This is the front half of a hand-held pipette's handle, split at a flat seam. Heights are from the lower mouth, depths from the seam, in mm.
- Grip: 23 wide, 11.6 deep at the mouth; 30 x 16 at height 60; 34 x 18 at 99.4, under the cap.
- Rear half: rebate from 0.85 under the skin, 1.1 deep. Its 1.7 screws, at ±9.1, height 27 and ±10, height 91.5, clamp 2 mm lugs starting 2.5 behind the seam.
- Chassis deck: 22.4 wide, heights 35.5 to 37; 30 N upward.
- Guide tube: 14.5 across at height 10. Ejector slide: 20 across, lowest 5.
- Board face 9.4 deep, with a 19 x 33.4 display at 55.3; cell tray slotted 1.2 at height 69.
- Pointed oval, 24 wide, heights 15.5 to 94.5: window to 73.3, three keys to 83, one above.
- Charging pins: 1.2, in the seam at 98.8.
- 70% ethanol; 10,000 a year.

The shell has to place the works, frame the window and keys, and pass 30 N from the chassis to the hand. It is moulded in PC-ABS, a tough plastic that takes thread-forming screws, with a 1.8 mm wall. Ribs and bosses all run front to back, so the mould opens without side cores.

The four screw bosses stand 2.5 mm past the seam to meet the lugs. A tongue 0.75 mm thick and 1 mm high enters the rear half's rebate and keeps the skins level. Paired ribs take the chassis deck with at most 0.1 mm clear above and below, so it cannot rock on its screws.

Inside the oval a floor 1.2 mm thick lies 12.4 mm deep. At mid-height this leaves a pocket of 16 - 12.4 = 3.6 mm for the window. The same floor has the key openings, with 0.9 mm webs between them, and keeps in the keys, which are fitted from behind. Four short ribs reach back to 9.4 mm and bear on the board.

CAD program (build123d, mm):

```python
"""Front shell."""

from functools import cache
from math import cos, hypot, pi, radians, sin, tan
from build123d import *

DRAFT = 0.6
FRONT = -1
SIDES = (-1, 1)
HANDLE_Z = 214
CHASSIS_Z = 249.5
TUBE_D = 14
DECK = 1.5
ROWS = [(0, 11.6, 11.6, 11.6, 2, -0.01), (10, 11.9, 13, 12.5, 2.3, 0), (20, 12.3, 14.3, 13.9, 2.7, 0), (30, 13, 15.2, 15.7, 3.1, 0),
        (40, 13.9, 15.7, 17.4, 3.4, 0), (50, 14.7, 16, 18.5, 3.7, 0), (60, 15, 16, 18.8, 3.8, 0), (70, 14.9, 16, 18.7, 3.8, 0),
        (80, 14.4, 15.8, 18.5, 3.6, 0), (88, 14, 15.6, 18.6, 3.2, 0.02), (93, 14.1, 15.7, 19.6, 2.9, 0.05),
        (96.5, 15, 16.4, 21.8, 2.6, 0.08), (99.4, 17, 18, 25, 2.3, 0.1)]
WALL, SEAM, LAP, SADDLE_Z = 1.8, ROWS[-1][0], 1, 10
PANEL = [(0, 15.5), (2.6, 16.4), (5.3, 19.8), (7.3, 24.6), (8.7, 29.5), (10.4, 39), (11.5, 49), (12, 60), (11, 73.5), (8.6, 83.6),
         (6.3, 89), (3.5, 93), (0, 94.5)]  # half the outline round window and keys
WINDOW_TOP, KEY_ROW, KEY_SPLIT = 73.3, (82.9, 83.6), (4, 3.1)  # row: at the middle and the ends; split: below and above
POCKET_Y = -12.4
FLOOR_Y = -11.2
WEB = 0.9
DOMES = {"left": (-6.9, 77.5), "middle": (0, 77.5), "right": (6.9, 77.5), "eject": (0, 88.3)}
SHELL_SCREWS, LUG_Y = [(9.1, 27), (10, 91.5)], (2.5, 4.5)  # x and height; faces of the clamped lugs
PILOT = 1.35
BOARD_Y = -8.4
BOARD_T = 1
DISPLAY, DISPLAY_Z = (19, 33.4, 1.5), 55.3
CELL_Y = -2
PAD_Z = 69
BOARD_RIBS = (PAD_Z, 86.5)  # the front shell's ribs that hold the board on the tray
CONTACT_D = 1.2


def lean(length):
    return length * tan(radians(DRAFT))


def level(z):
    return Plane.XY.offset(z)


def upright(y):
    """The plane at y, seen from the front: x to the right, z up."""
    return Plane.XZ.offset(-y)


def revolved(*profile, mode=Mode.ADD):
    """Turns the profile of (radius, z) about z."""
    with BuildSketch(Plane.XZ) as section:
        Polygon(*profile, align=None)
    return revolve(section.sketch, Axis.Z, mode=mode)


def stand(solid, plane, places, length, mode):
    add([plane.location * Pos(*place) * Rot(180 * (length < 0), 0, 0) * solid for place in places], mode=mode)


def pin(plane, places, d, length, taper=0, mode=Mode.ADD):
    """Round bosses or holes that stand on the plane and narrow by taper."""
    less = abs(length) * tan(radians(taper))
    stand(Solid.make_cone(d / 2, d / 2 - less, abs(length)) if taper else Solid.make_cylinder(d / 2, abs(length)), plane, places, length, mode)


def rib(plane, places, size, length, taper=DRAFT, mode=Mode.ADD):
    """Square ribs or slots that stand on the plane and narrow by taper."""
    (w, h), less = size, abs(length) * tan(radians(taper))
    stand(Rot(90, 0, 0) * Pos(-w / 2, 0, -h / 2) * Solid.make_wedge(w, abs(length), h, less, less, w - less, h - less), plane, places, length, mode)


def section(side, z, half, front, rear, fullness, rise):
    """Points on the front or rear half of a rounded section, which leans in from the parting plane."""
    depth, n, rise = (front, fullness, rise) if side == FRONT else (rear, min(fullness, 2.5), min(rise, 0.01))
    points = []
    for k in range(17):
        c, s = cos(k * pi / 16), abs(sin(k * pi / 16))
        r = (abs(c) ** n + s ** n) ** (-1 / n)
        y = depth * r * s
        points.append(((half - y * 0.02 * (n - 1.5)) * r * c, side * y, z - rise * y))
    return points


def lofted(side, rows):
    """A smooth half body through the rows, closed by flat faces."""
    skin = Face.make_surface_from_array_of_points([section(side, *row) for row in rows], tol=0.005, min_deg=3, max_deg=3)
    foot, *seams, top = skin.edges().sort_by(Axis.Z)
    chords = [Edge.make_line(edge @ 0, edge @ 1) for edge in (foot, top)]
    return Solid(Shell([skin, *[Face(Wire(rim)) for rim in ([foot, chords[0]], [top, chords[1]], seams + chords)]])).fix()


@cache
def handle(side, inset=0):
    """One half of the handle's solid shape, inset under its skin."""
    rows = []
    for below, row, above in zip([ROWS[0], *ROWS], ROWS, [*ROWS[1:], ROWS[-1]]):
        sizes = [row[i] - inset * hypot(1, (above[i] - below[i]) / (above[0] - below[0])) for i in (1, 2, 3)]
        rows.append((row[0], *sizes, *row[4:]))
    return lofted(side, rows)


def lap(outer, inner):
    """Two strips along the seam, between two depths under the skin."""
    rows = ROWS[1:-2]
    with BuildSketch(Plane.XZ) as strips:
        with BuildLine():
            edges = [Spline(*[(half - depth, z) for z, half, *_ in rows]) for depth in (outer, inner)]
            for end in (0, 1):
                Line(edges[0] @ end, edges[1] @ end)
        make_face()
        mirror(about=Plane.YZ)
    return strips.sketch


@cache
def panel(grow=0):
    """The pointed oval round window and keys."""
    points = [Vector(*p) for p in PANEL + [(-x, z) for x, z in PANEL[-2:0:-1]]]
    oval = Edge.make_spline(points, periodic=True)
    return Face(Wire([Edge.make_spline([p + oval.tangent_at(p).rotate(Axis.Z, -90) * grow for p in points], periodic=True)]))


def key_outline(name, grow=0):
    """The opening for one key: its share of the panel, less half a web."""
    (middle, ends), (low, high), foot = KEY_ROW, KEY_SPLIT, WINDOW_TOP - WEB / 2
    radius = 9 ** 2 / 2 / (ends - middle)
    with BuildSketch() as share:
        if name == "eject":
            with Locations((0, middle + radius)):
                Circle(radius)
        else:
            left, right = {"left": ((-15, -15), (-low, -high)), "middle": ((-low, -high), (low, high)), "right": ((low, high), (15, 15))}[name]
            Polygon((left[0], foot), (right[0], foot), (right[1], middle + 2), (left[1], middle + 2), align=None)
            with Locations((0, middle + radius)):
                Circle(radius, mode=Mode.SUBTRACT)
        offset(amount=grow - WEB / 2, kind=Kind.INTERSECTION)
        add(panel(grow), mode=Mode.INTERSECT)
    return share.sketch


def raised(outline, y0, y1, taper=0, mode=Mode.ADD):
    """An outline on the front, drawn from y0 forward to y1 and narrowing by taper."""
    face, box = outline.face(), outline.bounding_box()
    far = face.scale(1 - 2 * (y0 - y1) * tan(radians(taper)) / min(box.size.X, box.size.Y), about=box.center())
    if taper:
        add(Solid.make_loft([(upright(y0) * face).outer_wire(), (upright(y1) * far).outer_wire()], ruled=True), mode=mode)
    else:
        extrude(upright(y0) * face, y0 - y1, dir=(0, -1, 0), mode=mode)


def screw_places():
    return [(s * x, z) for x, z in SHELL_SCREWS for s in SIDES]


def shell_ends(side):
    """The mouth that guides the ejector slide, the saddle for the guide tube and the beds of the charging contacts."""
    saddle = TUBE_D / 2 + lean(CHASSIS_Z - HANDLE_Z - SADDLE_Z) + 0.05
    revolved((0, 0), (10.15, 0), (10.15, 5.5), (9, 8), (saddle, 8), (saddle, 12), (0, 12), mode=Mode.SUBTRACT)
    rib(level(SEAM - CONTACT_D), [(0, 0)], (40, CONTACT_D), 2, taper=0, mode=Mode.SUBTRACT)


deck = CHASSIS_Z - HANDLE_Z
with BuildPart() as room:
    add(handle(FRONT, WALL))
    raised(panel(1.2), FLOOR_Y, -20, -DRAFT, Mode.SUBTRACT)
    for name in ("left", "right"):
        raised(key_outline(name, 0.55), FLOOR_Y + 2, FLOOR_Y)
    rib(upright(0), [(0, SADDLE_Z)], (30, 0.9), 20, -DRAFT, Mode.SUBTRACT)
    rib(upright(0), [(x + 2 * x / abs(x), z) for x, z in screw_places()], (4, 2.4), 20, -DRAFT, Mode.SUBTRACT)
    pin(upright(0), screw_places(), 3.6, 20, -1.2, Mode.SUBTRACT)
    forks = [(s * 12.3, z) for s in SIDES for z in (deck - 0.55, deck + DECK + 0.55)]  # they take the chassis' deck
    rib(upright(0), forks, (4.2, 0.9), 20, -DRAFT, Mode.SUBTRACT)
    rib(upright(CELL_Y), [(s * 12.5, PAD_Z) for s in SIDES], (4, 1.1), 18, -DRAFT, Mode.SUBTRACT)  # they place the tray
with BuildPart() as shell:
    add(handle(FRONT))
    add(room.part, mode=Mode.SUBTRACT)
    extrude(lap(0.95, WALL - 0.1), LAP, dir=(0, 1, 0))
    pin(upright(0), screw_places(), 3.56, -LUG_Y[0], 1.2)
    pin(upright(LUG_Y[0]), screw_places(), PILOT + 0.05, 5.6, DRAFT, mode=Mode.SUBTRACT)
    raised(panel(), POCKET_Y, -20, -DRAFT / 2, Mode.SUBTRACT)
    for name in DOMES:
        raised(key_outline(name, -0.02), FLOOR_Y, POCKET_Y, mode=Mode.SUBTRACT)
    rib(upright(FLOOR_Y), [(0, DISPLAY_Z)], (DISPLAY[0] - 1.6, DISPLAY[1] - 2), FLOOR_Y - POCKET_Y, 0, Mode.SUBTRACT)
    rib(upright(BOARD_Y - BOARD_T), [(s * 10.5, z) for s in SIDES for z in BOARD_RIBS], (1.5, 1.1), 2.4, -DRAFT)
    shell_ends(FRONT)

result = shell.part
```
